- Upright in the side truss of a two-seat aircraft; it links the floor to the roof from which the cabin hangs. Datum: the middle of its foot.
- Foot: on a beam 40 mm wide. Head: under another 40 mm beam, 1179 above.
- Front face: a 1.5 mm bulkhead sheet lies against it, and a 30 mm square diagonal meets it at 660.
- Rear face: two more diagonals meet it at 625 and 695, and a 12 mm plate between them. These take the sideways pull.
- Inner face: a small shelf rail at 845 to 860.
- Worst load: 10 kN of pull along the lower half, in full pitch control.
- All neighbours are weldable aluminium. Dry bay.
- 4 a year.

With the sideways pull taken by the diagonals, this is a plain tie. Square tube gives every neighbour a flat face to weld to, and a 40 mm width lies flush with the beams above and below.

I choose 40 × 40 × 2 mm in 6061-T6. Its section is 304 mm², so 10 kN gives 33 MPa. Welding softens this alloy to a yield of roughly 100 MPa, which still leaves a factor of three.

The tube is sawn square at both ends, 1179 mm long, and has no holes or notches. Every diagonal carries its own mitre, so this piece needs only a saw and a stop. It weighs just under 1 kg.

The part in build123d (millimetres):

```python
"""Post."""

from build123d import *

FLOOR_Z = 700
BEAM_W = 40
BEAM_WALL = 2
ROOF_BEAM_H = 80
ARM_Z = 2040
HUB_T, HUB_GAP = 6, 150
HUB_Z = ARM_Z - HUB_GAP / 2 - HUB_T
POST_TOP = HUB_Z - ROOF_BEAM_H


def drills(holes):
    """Cylinders for holes given as (mouth, direction, diameter, depth)."""
    return [Solid.make_cylinder(d / 2, depth + 1, Plane(Vector(at) - Vector(way).normalized(), z_dir=way)) for at, way, d, depth in holes]


width = BEAM_W
height = BEAM_W
wall = BEAM_WALL
length = POST_TOP - FLOOR_Z
holes = ()

with BuildPart() as tube:
    with BuildSketch():
        Rectangle(width, height)
        Rectangle(width - 2 * wall, height - 2 * wall, mode=Mode.SUBTRACT)
    extrude(amount=length)
    if holes:
        add(drills(holes), mode=Mode.SUBTRACT)

result = tube.part
```
